Needed: 3,000 small shafts a year that each take torque from a spur gear and drive a bevel ring gear at right angles, in the knuckles of a robot hand. Along the shaft from where it crosses the ring gear's axis, the ring gear (36 teeth, module 0.5, to turn three times slower) has its teeth at 6.9 to 9.1 mm, a 3 mm bearing lies at 11.5 to 13.5 mm, the spur gear, 2.8 mm wide with a flatted 3 mm bore, at 14.3 to 17.1 mm, and a 2 mm bearing at 17.4 to 19.9 mm; a ring magnet of 4 x 3 x 1.5 mm must turn with the shaft just before the first bearing. A twin shaft runs parallel, 7.4 mm away, and the peak torque is 0.45 N m.

Pinion and shaft are one piece, because a 12-tooth pinion of module 0.5 has little room for a bore. It is 7.2 mm over the tips, which leaves 0.2 mm to its twin.

The pinion overhangs its bearing. At a mean radius of 2.7 mm the teeth push with about 170 N, 4.5 mm before the bearing's middle. That bends the 3 mm journal with 170 x 4.5 / 2.65 = 290 N/mm², which case-hardened 16MnCr5 bears.

The diameters fall from front to back, so everything slides on from behind. First comes a 4 mm shoulder for the magnet, then the 3 mm journal with a flat under the spur gear, then a 2 mm tail. The piece is moulded with its teeth and flat, and only the journals are ground.

The part in FreeCAD (millimetres):

```python
"""Pinion shaft."""

import FreeCAD as App
import Part
from FreeCAD import Vector
import math

PRESSURE_ANGLE, BEVEL_ANGLE = 20, 25  # of spurs and mitres, and of the reducing bevels
BEVEL_BACKLASH = 0.06
FLAT = 0.13  # depth of a shaft's flat by its diameter
END_PLAY = 0.05
LEAD_IN = 0.2
PIVOT = 3  # the journals and pin holes of all finger joints

TAIL_BUSH = (2, 3, 2.5)  # inner and outer diameter, length

# module, teeth of the pinion and of its wheel,
# where the pinion's teeth start and end, from the apex,
# shift in modules: the pinion's teeth are so much higher and thicker, its wheel's so much less; stout
RING_BEVEL = (0.5, 12, 36, 6.8, 9.3, 0.1, 0.15)
YOKE_FRONT = -11.5
YOKE_BACK = -17.4
GEAR_ROOM_X = -14.1
SHAFT_MAGNET = (PIVOT, 4, 1.5)
PINION_SHOULDER, PINION_TAIL, PINION_SHAFT_END = -YOKE_FRONT - SHAFT_MAGNET[2] - END_PLAY, -YOKE_BACK - 0.2, -YOKE_BACK + 2.3


def turned(points):
    """Revolves a profile of radii and heights about Z."""
    corners = [Vector(r, 0, z) for r, z in points]
    profile = Part.Face(Part.makePolygon(corners + corners[:1]))
    return profile.revolve(Vector(0, 0, 0), Vector(0, 0, 1), 360)


def polar(radius, angle):
    return radius * math.cos(math.radians(angle)), radius * math.sin(math.radians(angle))


FLANK = (-1, -0.8, -0.6, -0.3, 0, 0.4, 0.8, 1.1)  # heights on a flank, in modules


def tooth_gap(flank, module):
    """The gap between a flank and its mirror image, with a fully rounded root; x is radial."""
    sides = []
    for sign in (1, -1):
        curve = Part.BSplineCurve()
        curve.interpolate([Vector(x, sign * y, 0) for x, y in flank])
        sides.append(curve.toShape())

    (x0, y0), (x1, y1) = flank[0], flank[-1]
    tip = Vector(x1 + 0.3 * module, 0, 0)
    mouth = [Part.LineSegment(Vector(x1, y1, 0), tip).toShape(),
             Part.LineSegment(tip, Vector(x1, -y1, 0)).toShape()]

    # the root's arc is tangent to both flanks, its centre on the X axis
    tangent = sides[0].tangentAt(sides[0].FirstParameter)
    centre = x0 + y0 * tangent.y / tangent.x
    bottom = Vector(centre - math.hypot(x0 - centre, y0), 0, 0)
    root = Part.Arc(Vector(x0, y0, 0), bottom, Vector(x0, -y0, 0)).toShape()
    return Part.Wire([sides[0], *mouth, sides[1], root])


def tip_slope(teeth, mate, shift):
    """Radius over height of a bevel gear's tip cone."""
    return math.tan(math.atan2(teeth, mate) + math.atan(2 * (1 + shift) / math.hypot(teeth, mate)))


def bevel_flank(module, teeth, mate, shift, stout):
    """A spherical involute, seen from the apex on the plane that touches the back cone."""
    cone, reach = math.atan2(teeth, mate), module * math.hypot(teeth, mate) / 2
    angle = math.radians(PRESSURE_ANGLE if teeth == mate else BEVEL_ANGLE)
    base = math.asin(math.sin(cone) * math.cos(angle))
    gap = (math.pi / 2 - 2 * shift * math.tan(angle) - stout + BEVEL_BACKLASH / 2 / module) / teeth
    tilt = App.Rotation(Vector(0, 1, 0), -math.degrees(cone))

    def involute(slant):
        return math.acos(math.cos(slant) / math.cos(base)) / math.sin(base) - math.acos(math.tan(base) / math.tan(slant))

    for height in FLANK:
        slant = cone + math.atan((shift + height) * module / reach)
        turn = gap + involute(max(slant, base)) - involute(cone)
        ray = tilt.multVec(Vector(*polar(math.sin(slant), math.degrees(turn)), math.cos(slant)))
        yield reach * ray.x / ray.z, reach * ray.y / ray.z


def bevel_teeth(blank, module, teeth, mate, shift, stout=0.0, heel=1.15, toe=0.6):
    """Cuts straight bevel teeth about Z, their apex at the origin and a gap on +X."""
    cone, form = math.atan2(teeth, mate), tooth_gap(list(bevel_flank(module, teeth, mate, shift, stout)), module)
    form.Placement = App.Placement(Vector(module * teeth / 2, 0, module * mate / 2),
                                   App.Rotation(Vector(0, 1, 0), math.degrees(cone)))
    ends = [form.scaled(share, Vector(0, 0, 0)) for share in (toe, heel)]
    gap = Part.makeLoft(ends, True, True)
    return blank.cut([gap.rotated(Vector(0, 0, 0), Vector(0, 0, 1), 360 * k / teeth) for k in range(teeth)])


def pinion_head(bevel, hub, end):
    module, teeth, mate, toe, heel, shift, stout = bevel
    slope, top = tip_slope(teeth, mate, shift), module * (teeth / 2 + shift + FLANK[-1])
    blank = turned([(0, toe), (toe * slope, toe), (top, top / slope), (top, heel), (hub / 2, heel), (hub / 2, end), (0, end)])
    return bevel_teeth(blank, module, teeth, mate, shift, stout, toe=0.55)


def journal(d, start, end):
    """A round along Z with a lead-in at its end."""
    r = d / 2
    return turned([(0, start), (r, start), (r, end - LEAD_IN), (r - LEAD_IN, end), (0, end)])


def make_pinion_shaft():
    """Drives a ring gear; its flat takes a spur gear between the two journals."""
    head = pinion_head(RING_BEVEL, hub=SHAFT_MAGNET[1], end=PINION_SHOULDER)
    shaft = journal(PIVOT, PINION_SHOULDER, PINION_TAIL)
    flat_x = PIVOT * (0.5 - FLAT)
    shaft = shaft.cut(Part.makeBox(PIVOT - flat_x, 2 * PIVOT, PINION_TAIL + GEAR_ROOM_X,
                                   Vector(flat_x, -PIVOT, -GEAR_ROOM_X)))
    tail = journal(TAIL_BUSH[0], PINION_TAIL, PINION_SHAFT_END)
    return head.fuse(shaft).fuse(tail).removeSplitter()


result = make_pinion_shaft()
Part.show(result)
```
